The front half of a lathe chuck guides three jaws and carries the toothed disc moving them. Depths run back from its face, in mm; angles anticlockwise on it.

- Jaws at 0, 120 and 240°: 19.97 wide, side grooves 6 to 14 deep, 10.5 web, teeth to 21.5. Each takes 8 kN radially, 10 ahead of the face. Play 0.02 to 0.03.
- Disc: bore 48.00, ending 31.95 deep; outside 96, 18.05 to 33.3 deep; play 0.015; 4.8 kN forward.
- Rear half: joint 40 deep, spigot 99.01 × 6, thrust face behind the disc 32 deep from radius 17.5 to 34.5. At radius 55, M6 screws from 30° every 60° enter 8; a 5 mm dowel at 0° enters 7.
- Pinions from 60° every 120°, axes 40 deep: up to 27.95 across, radius 35 to 60. Their 4 mm pins, radius 51.9, from 47.2° every 120°, enter 11.7.
- Press-in oiler 6 × 7 at radius 28, 180°, feeding disc and bore.
- 30 mm bar passes.
- 3,000 a year.

Jaws and disc need hard running faces, while the screws need tough threads. C45 allows both: the ways, hub and cavity floor are induction hardened and the rest stays soft. A forged cup is turned, then slots and holes are milled and the fits ground.

The slots are 22 mm deep and the cavity floor lies at 18, so they break through and let the jaw teeth reach the disc. Two ribs, 7.98 mm thick, stand 3.5 mm into each slot. They carry the tipping moment, 8 kN × 30 mm = 240 Nm. Reliefs 0.8 mm high beside them give the grinding wheel room.

The hub is 47.985 mm across around a 35 mm bore, which leaves a 6.5 mm wall. A flute cut 1 mm into it leads grease along from the oiler. The 99.00 mm register makes the spigot 0.01 mm tight, so the halves centre without play. Half-round seats of 28 mm take the pinions.

CAD program (CadQuery, mm):

```python
"""Front body."""

from math import cos, radians, sin
import cadquery as cq

BODY_R, BORE_R = 125 / 2, 35 / 2
SEAM = 40
CHAMFER, BREAK = 1, 0.5
HUB_PLAY = 0.015
WAY_PLAY = 0.02
JAW_ANGLES = (0, 120, 240)
PINION_ANGLES = (60, 180, 300)
DOT_BALL, DOT_DEPTH, DOT_PITCH, SLOT_DOTS_AT = 3, 0.4, 3.5, 55  # one, two or three dots pair each jaw with its slot
SLOT_W, SLOT_DEPTH = 20, 22
RIB_TOP, RIB_BOTTOM, RIB_GAP = 6, 14, 13
WAY_RELIEF_W, WAY_RELIEF_H, RIB_STOCK = 21, 0.8, 0.2  # the walls are relieved along the ribs, which are ground down afterwards
HUB_R, HUB_CHAMFER = 24, 2
CAVITY_R, CAVITY_FLOOR, REGISTER_R, REGISTER_H = 48.5, 18, 49.5, 7
OILER_D, OILER_AT = 6, (-28, 0)
OILER_SEAT = 8
GREASE_D = 4
FLUTE_D, FLUTE_AT, FLUTE_END = 6, (-26, 0), 16.5  # leads the grease along the hub
THRUST_FACE = 32
SCREW_D = 6
SCREW_PITCH = 1
SCREWS, SCREW_CIRCLE_R, SCREW_ANGLE = 6, 55, 30
SCREW_TAP = 10
SCREW_DRILL = 13
DOWEL_D = 5
DOWEL_L = 16
DOWEL_IN = 9
DOWEL_ROOM = 2
DOWEL_SLIP_D = DOWEL_D + 0.02
PIN_BESIDE = 11.5
PIN_HOLE, PIN_DRILL = 4.1, 13
FLOAT = 0.05  # at each face
SCROLL_BACK = THRUST_FACE - FLOAT
HUB_END = SCROLL_BACK
HEEL = 48.5
JOURNAL_D = 28
NECK_W = 4.2
SEAT_FLOOR = 34


def polar(radius, angle):
    return radius * cos(radians(angle)), radius * sin(radians(angle))


def dot_places(number, x):
    return [(x, DOT_PITCH * (n - (number - 1) / 2)) for n in range(number)]


def pinion_plane(angle, radius=0):
    """z runs outward along a pinion's axis, x toward the chuck's face."""
    return cq.Plane(origin=(*polar(radius, angle), -SEAM), xDir=(0, 0, 1), normal=(*polar(1, angle), 0))


SCREW_PLACES = [polar(SCREW_CIRCLE_R, SCREW_ANGLE + n * 360 / SCREWS) for n in range(SCREWS)]
RETAINER_PLACES = [
    (cq.Location((0, 0, 0), (0, 0, 1), a) * cq.Location((HEEL + NECK_W / 2, -PIN_BESIDE, 0))).toTuple()[0][:2]
    for a in PINION_ANGLES]
DOWEL_PLACE = (SCREW_CIRCLE_R, 0)

hub, rib_top, rib_bottom = HUB_R - HUB_PLAY / 2, RIB_TOP + WAY_PLAY / 2, RIB_BOTTOM - WAY_PLAY / 2
body = (
    cq.Workplane("XZ")
    .polyline([
        (BORE_R, -CHAMFER), (BORE_R + CHAMFER, 0), (BODY_R - CHAMFER, 0), (BODY_R, -CHAMFER),
        (BODY_R, BREAK - SEAM), (BODY_R - BREAK, -SEAM), (REGISTER_R + BREAK, -SEAM), (REGISTER_R, BREAK - SEAM),
        (REGISTER_R, REGISTER_H - SEAM), (CAVITY_R, REGISTER_H - SEAM), (CAVITY_R, -CAVITY_FLOOR),
        (hub, -CAVITY_FLOOR), (hub, BREAK - HUB_END), (hub - BREAK, -HUB_END),
        (BORE_R + HUB_CHAMFER, -HUB_END), (BORE_R, HUB_CHAMFER - HUB_END)])
    .close()
    .revolve(360, (0, 0, 0), (0, 1, 0))
)

# jaw slots: the walls guide the jaw above and below the two ribs
rib_middle = -(rib_top + rib_bottom) / 2
relief_offset = (rib_bottom - rib_top + 2 * RIB_STOCK + WAY_RELIEF_H) / 2
rib_offset = (RIB_GAP + SLOT_W) / 2
slot_profile = (
    cq.Sketch()
    .push([(0, -SLOT_DEPTH / 2)])
    .rect(SLOT_W, SLOT_DEPTH)
    .reset()
    .push([(0, rib_middle - relief_offset), (0, rib_middle + relief_offset)])
    .rect(WAY_RELIEF_W, WAY_RELIEF_H)
    .reset()
    .push([(-rib_offset, rib_middle), (rib_offset, rib_middle)])
    .rect(SLOT_W, rib_bottom - rib_top, mode="s")
    .reset()
    .clean()
)
slot = cq.Workplane("YZ").placeSketch(slot_profile).extrude(2 * BODY_R)
for number, angle in enumerate(JAW_ANGLES, 1):
    dots = (
        cq.Workplane("XY", origin=(0, 0, DOT_BALL / 2 - DOT_DEPTH - SLOT_DEPTH))
        .pushPoints(dot_places(number, SLOT_DOTS_AT))
        .sphere(DOT_BALL / 2)
    )
    body = body.cut(slot.rotate((0, 0, 0), (0, 0, 1), angle))
    body = body.cut(dots.rotate((0, 0, 0), (0, 0, 1), angle))

for angle in PINION_ANGLES:  # front halves of the pinion seats
    body = body.cut(cq.Workplane(pinion_plane(angle, SEAT_FLOOR)).circle(JOURNAL_D / 2).extrude(BODY_R))

for places, diameter, depth in (
        (SCREW_PLACES, SCREW_D, SCREW_TAP), (SCREW_PLACES, SCREW_D - SCREW_PITCH, SCREW_DRILL),
        (RETAINER_PLACES, PIN_HOLE, PIN_DRILL), ([FLUTE_AT], FLUTE_D, SEAM - FLUTE_END),
        ([DOWEL_PLACE], DOWEL_SLIP_D, DOWEL_L - DOWEL_IN + DOWEL_ROOM)):
    body = body.cut(
        cq.Workplane("XY", origin=(0, 0, -SEAM)).pushPoints(places).circle(diameter / 2).extrude(depth))

# grease passage to the spiral and the hub
body = (
    body.copyWorkplane(cq.Workplane("XY"))
    .pushPoints([OILER_AT])
    .cboreHole(GREASE_D, OILER_D, OILER_SEAT, CAVITY_FLOOR)
)

result = body
```
